- Seals a cable's outlet on a motor and closes its soft tube onto the leads inside. z = 0 is the seam between hood and clamp cap, outward positive.
- Tube: soft PVC, 6.4 mm outside, 5.4 mm bore. The eight leads fill about 4.7 mm.
- Hood: a hole 10.2 mm across and 1.5 mm deep, then a 118° cone down to a 6.8 mm exit.
- Cap: screwed flat onto the seam, with a recess 8 mm across and 1.9 mm deep round its own exit.
- The bush is slid along the tube by hand before the cap is tightened.
- Indoors, dusty, some oil; 20,000 a year.

The cap comes down flat, so the bush itself has to be too long for its room. It stands 0.5 mm higher than the closed seat, both at its shoulder and at its nose. Tightening the cap drives it into the cone, and as the rubber has nowhere else to go, it closes inward on the tube and presses that onto the leads.

NBR is soft enough to do this and bears oil. The bush is pressed in a simple shut mould that parts at its widest edge.

Its bore is 6.1 mm, 0.3 mm under the tube, so it stays where it is put but still slides by hand. Outside it follows its neighbours: 10.2 mm across in the hood, a 118° cone at its inner end, and an 8 mm nose for the cap's recess. A 0.5 mm chamfer at the shoulder keeps rubber from being pinched in the seam. It is 4.9 mm long.

The model, in build123d:

```python
"""Cable bush. As moulded: longer than its seat and tighter than the tube."""

import math
from build123d import *

CORE_DRAFT = 2.5
BUSH_D, BUSH_SEAT, DRILL_POINT, NOSE_D, NOSE_H = 10.2, 1.5, 118, 8, 1.9  # the bush is about 5 long, with its nose in the cap
BUSH_SQUEEZE, BUSH_GRIP = 0.5, 0.3  # squeezed, it closes the tube's bore to 4.4, on leads that need 4.7
TUBE_D = 6.4
EXIT_D = 6.8


def lean(height, angle):
    return height * math.tan(math.radians(angle))


def turned(*points):
    """The solid that an outline of (radius, z) sweeps about z."""
    with BuildPart() as body:
        with BuildSketch(Plane.XZ):
            Polygon(*points, align=None)
        revolve(axis=Axis.Z)
    return body.part


bore, tip = (TUBE_D - BUSH_GRIP) / 2, -BUSH_SEAT - lean((BUSH_D - EXIT_D) / 2, 90 - DRILL_POINT / 2)
nose = NOSE_H + BUSH_SQUEEZE

result = turned((bore, tip), (EXIT_D / 2, tip), (BUSH_D / 2, -BUSH_SEAT), (BUSH_D / 2, 0), (BUSH_D / 2 - BUSH_SQUEEZE, BUSH_SQUEEZE),
              (NOSE_D / 2, BUSH_SQUEEZE), (NOSE_D / 2 - lean(NOSE_H, CORE_DRAFT), nose), (bore, nose))
```
